- Turns hand torque into clamping force: 5,000 N in compression, up to 10 N m.
- Datum: centre of the pad's swivel, heights upwards.
- Pad: round-bottomed socket 12 mm across. A spring ring at +2, 11.2 inside, can open to 12. The socket's mouth is 14.5 across at +7. The pad must tilt by at least 10°.
- Nut: right-hand 30° trapezoidal thread, pitch 5, 17 mm major and 12.5 minor diameter, 25.5 long. The spindle enters it from above, pad end first.
- Handle: plastic, bore 10 x 46. Below the bore is a recess 19.8 across and 6 deep, whose floor needs a shoulder to sit on.
- The nut must have at least 55 mm of travel between pad and handle.
- Oiled now and then, exposed to grinding dust. 10,000 a year.

Everything at the pad end has to pass a 12.5 mm nut bore, so the ball is 11.7 and is turned in one piece with the rest. Nothing needs forming after fitting, and the spindle can be cut from bar of tempered 42CrMo4.

The neck behind the ball is 8.5 across. It carries 5,000 / 57 = 88 MPa and leaves the pad 17° of tilt. Above it a cone widens to the thread, so the groove runs out freely.

The thread is 16.5 outside with a 12 mm core and runs from 19 to 98 mm above the ball's centre. The handle's lower end then sits at 92, which gives the nut 60 mm of travel. The thread's upper end is chamfered and forms the handle's shoulder.

The shank is 46 long and 10.08 across before knurling, so it is tight in the 10 mm bore, and the knurl carries the torque. A 2 mm lead starts it.

The part in build123d (millimetres):

```python
"""Spindle."""

import math
from build123d import *

THREAD_D, CORE_D, PITCH, ROOT_W, FLANK = 16.5, 12, 5, 2.2, 15
CREST_PLAY = 0.25  # as in ISO 2904
NUT_CORE_D = CORE_D + 2 * CREST_PLAY
BALL_D = 11.7
NECK_D, NECK_TOP, NECK_R, THREAD_FROM, THREAD_TO = 8.5, 10.5, 1, 19, 98
BORE_D, PRESS = 10, 0.08  # the handle's bore, and the shank's interference before knurling
SHANK_D, SHANK_L, SHANK_LEAD = BORE_D + PRESS, 46, 1  # knurled


def spindle_section():
    """Half the spindle's section before the thread is cut."""
    end = THREAD_TO + SHANK_L
    with BuildSketch() as half:
        Polygon((0, 0), (NECK_D / 2, 0), (NECK_D / 2, NECK_TOP), (THREAD_D / 2, THREAD_FROM), (THREAD_D / 2, THREAD_TO), (SHANK_D / 2, THREAD_TO),
                (SHANK_D / 2, end - 2 * SHANK_LEAD), (SHANK_D / 2 - SHANK_LEAD, end), (0, end), align=None)
        chamfer(half.vertices().sort_by_distance((THREAD_D / 2, THREAD_TO))[0], (THREAD_D - NUT_CORE_D) / 2)
        Circle(BALL_D / 2)
        split(bisect_by=Plane.YZ)
        fillet([v for v in half.vertices() if abs(v.X - NECK_D / 2) < 0.01], NECK_R)
    return half.sketch


root, half = CORE_D / 2, PITCH / 2
mouth = ROOT_W + PITCH * math.tan(math.radians(FLANK))
with BuildPart() as groove:
    with BuildLine() as turn:
        Helix(PITCH, PITCH, root)
    with BuildSketch(Plane.XZ):
        Polygon((root, -ROOT_W / 2), (root + half, -mouth / 2), (root + half, mouth / 2), (root, ROOT_W / 2), align=None)
    sweep(path=turn.line, is_frenet=True)
with BuildPart() as spindle:
    revolve(Plane.XZ * spindle_section(), Axis.Z)
    for z in range(THREAD_FROM - 2 * PITCH, THREAD_TO + PITCH, PITCH):
        add(Pos(Z=z) * groove.part, mode=Mode.SUBTRACT)

result = spindle.part
```
